People serve from this surface, and the dresser's upper cupboard stands on it.

Datum: middle of the rear edge, underside; distances run forward and to each side.

- The carcass below is 977 wide and 400 deep. Its sides, centred 479.5 out, bring bolts for 5 mm holes at 50 and 340 forward and 8 mm dowels at 82 and 308.
- A 4 mm back panel, 952 wide, stands 6 to 10 forward and rises 5 into the underside.
- Mouldings under the front and ends stand out 47 and must be covered. Their 8 mm dowels are 420 forward at 0 and 440 out, and 508.5 out at 316 and 380 forward.
- On top, the upper cupboard needs a 5 mm bolt hole 479.5 out, 212 forward, each side. It brings about 650 N through its sides.
- Spread load: 500 N.
- Overhang past the carcass 55 at most; thickness 22 at most.
- Wet cloths, dry winters.
- 500 a year.

The board spans 941 between the sides under 500 N. In edge-glued pine, 18 thick and 449 deep, it sags 5 × 500 × 941³ / (384 × 10,000 × 218,000) = 2.5 mm, before the front moulding adds any stiffness. The upper cupboard's weight doesn't bend it, since that stands straight over the lower sides.

It overhangs the carcass by 49, which covers the mouldings with a 2 mm step. The grain runs along the 1075 length.

Every bolt and dowel hole is 12 deep, from whichever face it starts, so 6 of wood remains and none shows on the other side. The back's groove is stopped before the ends. Front and end edges have 2 mm chamfers, which wear better than sharp pine. Stain and oil can be renewed at home.

CAD program (FreeCAD, mm):

```python
"""Worktop."""

import FreeCAD as App
import Part
from FreeCAD import Vector

WIDTH = 977
BASE_D, HUTCH_D = 400, 272
T = 18  # boards and fronts
EASE = 2  # chamfer on the edges that show
TOP_OUT = 49
INNER = WIDTH - 2 * T
MOULD_DOWEL_OUT, MOULD_DOWEL_X, MOULD_DOWEL_IN = 20, (-440, 0, 440), (20, 84)
PLY, PLAY, GROOVE_LEAD = 4, 0.4, 1
BACK_Y = -10
BACK_GROOVE = 6
BACK_W = INNER + 2 * BACK_GROOVE - 1
PITCH = 32
CAM_REAR, CAM_FRONT, BOLT_HOLE = 50, 60, 5
DOWEL_D = 8
FACE_HOLE = 12
HANDS = -1, 1

side_xs = [s * (INNER + T) / 2 for s in HANDS]
cam_ys = -CAM_REAR, CAM_FRONT - BASE_D
dowel_ys = -CAM_REAR - PITCH, CAM_FRONT + PITCH - BASE_D

moulding_dowels = [(x, -BASE_D - MOULD_DOWEL_OUT) for x in MOULD_DOWEL_X]
moulding_dowels += [(s * (WIDTH / 2 + MOULD_DOWEL_OUT), y - BASE_D) for s in HANDS for y in MOULD_DOWEL_IN]


def pins(points, diameter, z):
    return [Part.makeCylinder(diameter / 2, FACE_HOLE, Vector(x, y, z)) for x, y in points]


# the face that meets the sides is uppermost
top = Part.makeBox(
    WIDTH + 2 * TOP_OUT,
    BASE_D + TOP_OUT,
    T,
    Vector(-WIDTH / 2 - TOP_OUT, -BASE_D - TOP_OUT, -T),
)
shown = [
    e for e in top.Edges
    if abs(e.CenterOfMass.z + T / 2) > 1 and e.CenterOfMass.y < -1
]
top = top.makeChamfer(EASE, shown)

# stopped groove for the back
groove_r = (PLY + PLAY) / 2
x, y, z = BACK_W / 2, BACK_Y + groove_r, -BACK_GROOVE
a = Vector(-x, y - groove_r, z)
b = Vector(x, y - groove_r, z)
c = Vector(x, y + groove_r, z)
d = Vector(-x, y + groove_r, z)
outline = Part.Wire([
    Part.LineSegment(a, b).toShape(),
    Part.Arc(b, Vector(x + groove_r, y, z), c).toShape(),
    Part.LineSegment(c, d).toShape(),
    Part.Arc(d, Vector(-x - groove_r, y, z), a).toShape(),
])
top = top.cut(Part.Face(outline).extrude(Vector(0, 0, BACK_GROOVE)))

rim = [
    e for e in top.Edges
    if abs(e.CenterOfMass.z) < 0.01
    and BACK_Y - 1 < e.CenterOfMass.y < -1
    and abs(e.CenterOfMass.x) < WIDTH / 2
]
top = top.makeChamfer(GROOVE_LEAD, rim)

holes = pins([(x, y) for x in side_xs for y in cam_ys], BOLT_HOLE, -FACE_HOLE)
holes += pins([(x, y) for x in side_xs for y in dowel_ys] + moulding_dowels, DOWEL_D, -FACE_HOLE)

# bolt holes for the hutch, from below
hutch_bolts = pins([(x, CAM_FRONT - HUTCH_D) for x in side_xs], BOLT_HOLE, -T)

result = top.cut(holes + hutch_bolts)
Part.show(result)
```
